An electronics housing on a warehouse truck needs its rear wall, together with the sloping shoulder below it. Datum: the line where slope and wall meet, at the truck's centre; heights are from that line.

- The housing's shell is 890 mm wide, its top is 364 mm up, and its upper corners have a 40 mm radius.
- The shoulder falls to the rear at 28°, over 105 mm of horizontal depth. It covers a rim whose rear corners have an 85 mm radius in plan.
- A removable door, 716 × 326 mm, is centred 187 mm up. Its M4 screws sit at 0 and ±349 mm across, 33 and 341 mm up. Hands must reach the controllers' plugs behind it.
- A key switch and a reset button, each for a 22.5 mm hole, sit 385 mm to one side, 247 and 177 mm up.
- Indoors, dusty; knocks only.
- 200 a year, without press tools.

Wall and shoulder are one sheet with a single bend, so no seam runs along the knee. It is 2 mm DC01, laser-cut flat with its openings. The bend needs only a press brake, with 2 mm inside radius. The piece is then welded to the shell and the rim and powder-coated.

The door's opening is as large as the lap allows: 680 × 290 mm leaves 18 mm all round for the door to bear on. The six screw holes sit in the middle of that lap.

At 2 mm the sheet holds fewer than three turns of an M4 thread, too few for a door that is opened for service. The holes are therefore drilled 5.4 mm for self-clinching nuts.

Beside the opening the wall keeps 105 mm of width. Key switch and reset button sit there, so they stay wired when the door comes off.

The part in CadQuery (millimetres):

```python
"""Console wall.

x runs forward, y to the left from the truck's centre, z up from the floor. The brief's datum line lies at x = -345, z = 1213, on the sheet's inner face.
"""

import math
import cadquery as cq

CLINCH_HOLE = 5.4  # for an M4 self-clinching nut
BODY_REAR = -450
BODY_HALF = 445
CORNER_R = 85
COVER_T = 2
CONSOLE_REAR, CONSOLE_Z, CONSOLE_R = -345, (1137, 1577), 40
SHOULDER_Z, SHOULDER_SLOPE = 1213, 28
BUTTON_HOLE = 22.5
DOOR_AT, DOOR_HOLE, DOOR_LAP = (0, 1400), (680, 290), 18  # every plug in the console is reached through it
KEY_AT = (385, 1460)
RESET_AT = (385, 1390)


def about(centre, size):
    return centre - size / 2, centre + size / 2


DOOR_SCREWS = [(y, z) for y in (DOOR_AT[0], *about(DOOR_AT[0], DOOR_HOLE[0] + DOOR_LAP)) for z in about(DOOR_AT[1], DOOR_HOLE[1] + DOOR_LAP)]
SHOULDER = cq.Plane(
    origin=(CONSOLE_REAR, 0, SHOULDER_Z),
    xDir=(math.cos(math.radians(SHOULDER_SLOPE)), 0, math.sin(math.radians(SHOULDER_SLOPE))),
    normal=(-math.sin(math.radians(SHOULDER_SLOPE)), 0, math.cos(math.radians(SHOULDER_SLOPE))),
)

knee = SHOULDER.toWorldCoords((-10, 0, 0))
knee_top = SHOULDER.toWorldCoords((-10, 0, COVER_T))
tail = SHOULDER.toWorldCoords((-130, 0, 0))  # clear of the body's rear
across = cq.Workplane("XZ", origin=(0, BODY_HALF, 0))


def shoulder_form():
    """The room under the shoulder, to the outside of its rim."""
    body = (
        cq.Workplane("XY", origin=(BODY_REAR / 2, 0, CONSOLE_Z[0]))
        .rect(-BODY_REAR, 2 * BODY_HALF)
        .extrude(SHOULDER_Z - CONSOLE_Z[0])
        .edges("|Z and <X")
        .fillet(CORNER_R)
    )
    under = (
        across.polyline([(tail.x, CONSOLE_Z[0]), (knee.x, CONSOLE_Z[0]), (knee.x, knee.z), (tail.x, tail.z)])
        .close()
        .extrude(2 * BODY_HALF)
    )
    return body.intersect(under)


lid = cq.Solid.extrudeLinear(shoulder_form().faces(">Z").val(), SHOULDER.zDir * COVER_T)

# the bend between the shoulder and the upright face
inner_x = CONSOLE_REAR - COVER_T
inner_z = SHOULDER_Z + COVER_T * math.tan(math.radians((90 - SHOULDER_SLOPE) / 2))
bend = (
    across.polyline([
        (knee.x, knee.z),
        (CONSOLE_REAR, SHOULDER_Z),
        (CONSOLE_REAR, SHOULDER_Z + 20),
        (inner_x, SHOULDER_Z + 20),
        (inner_x, inner_z),
        (knee_top.x, knee_top.z),
    ])
    .close()
    .extrude(2 * BODY_HALF)
    .edges(cq.selectors.NearestToPointSelector((CONSOLE_REAR, 0, SHOULDER_Z)))
    .fillet(2 * COVER_T)
    .edges(cq.selectors.NearestToPointSelector((inner_x, 0, inner_z)))
    .fillet(COVER_T)
)

# the upright face, with the door's opening, its screws and the buttons
face = cq.Workplane("YZ", origin=(CONSOLE_REAR, 0, 0))
door = face.center(*DOOR_AT).rect(*DOOR_HOLE).extrude(-COVER_T).edges("|X").fillet(12)
screws = face.pushPoints(DOOR_SCREWS).circle(CLINCH_HOLE / 2).extrude(-COVER_T)
buttons = face.pushPoints([KEY_AT, RESET_AT]).circle(BUTTON_HOLE / 2).extrude(-COVER_T)
panel = (
    face.center(0, (SHOULDER_Z + 20 + CONSOLE_Z[1]) / 2)
    .rect(2 * BODY_HALF, CONSOLE_Z[1] - SHOULDER_Z - 20)
    .extrude(-COVER_T)
    .edges("|X and >Z")
    .fillet(CONSOLE_R)
    .cut(door)
    .cut(screws)
    .cut(buttons)
)

result = bend.union(cq.Workplane(obj=lid)).union(panel)
```
